Needed: 360 push keys a year, six for each instrument's jog keypad. Each passes a finger's push to a small switch on a circuit board.

Heights are from the rear face of the keypad's front plate:
- The plate is 2 mm thick, with a round 16 mm hole for each key.
- The board's face lies 10 mm behind. On it, centred on the hole, sits a switch with a case 6 mm square and 3.5 mm high. Its plunger ends 5 mm above the board, trips at 3.5 N and moves 0.25 mm.
- A rubber pad, 6 mm across and 1.5 mm thick, goes between key and plunger.
- The nearest key's centre is 22.6 mm away.

The key must not fall out, turn or rattle away from its switch. A thumb's push of 50 N must not crush the switch. It should stand just above the plate.

At 360 a year a mould isn't worth buying, so the key is turned from ABS rod; its groove is milled afterwards.

The stem is 15.4 mm, with 0.3 mm of play all round in the hole, and stands 0.5 mm above the plate. Behind the plate it widens to 18 mm, so it can't come out, and 4.6 mm remains to the next key.

A groove 6.3 mm wide straddles the switch's 6 mm case and stops the key from turning. It is 5.9 mm deep, which puts its roof on the rubber pad. The skirt then ends 0.6 mm above the board. Of this, the plunger takes 0.25 mm, which trips the switch, and the pad, which gives from the start of the push, takes 0.35 mm; then the skirt lands and takes the load. A cup 15.5 mm wide and 1.2 mm deep leaves a narrow rim there, about 50 mm² beside the groove: 1 MPa at 50 N.

The model, in OpenSCAD:

```openscad
// Key. Its rim keeps it behind the keypad plate. A groove straddles the switch's square case, so that it can't turn.
// A rubber pad in the groove presses the switch, and under a hard push the skirt lands on the board.

$fn = 96;
eps = 0.01;

LEAD_IN = 0.5;  // chamfer round the key's top
SHEET = 2;
KEY_D = 16;
KEY_PLAY = 0.3;
KEY_PROUD = 0.5;
KEY_RIM_D = 18;
KEYPAD_GAP = 10;
SWITCH_W = 6;
SWITCH_H = 5;
// room behind the plate and over the board, cup and rubber pad
KEY_FLOAT = 0.4;
KEY_STROKE = 0.6;
KEY_CUP_D = 15.5;
KEY_PAD = [6, 1.5];
KEY_RIM_H = KEYPAD_GAP - KEY_STROKE;
KEY_CUP_L = 1.2;
KEY_GROOVE_W = SWITCH_W + 0.3;
KEY_GROOVE_L = SWITCH_H + KEY_PAD[1] - KEY_STROKE;

r = (KEY_D - 2 * KEY_PLAY) / 2;
rim = KEY_RIM_H;
top = SHEET + KEY_PROUD;

module body() {
    rotate_extrude()
        polygon([
            [0, -rim],
            [KEY_RIM_D / 2, -rim],
            [KEY_RIM_D / 2, -KEY_FLOAT],
            [r, -KEY_FLOAT],
            [r, top - LEAD_IN],
            [r - LEAD_IN, top],
            [0, top]
        ]);
}

module cup() {
    translate([0, 0, -rim - eps])
        cylinder(d = KEY_CUP_D, h = KEY_CUP_L + eps);
}

module groove() {
    translate([-KEY_RIM_D / 2 - eps, -KEY_GROOVE_W / 2, -rim - eps])
        cube([KEY_RIM_D + 2 * eps, KEY_GROOVE_W, KEY_GROOVE_L + eps]);
}

module key() {
    difference() {
        body();
        cup();
        groove();
    }
}

key();
```
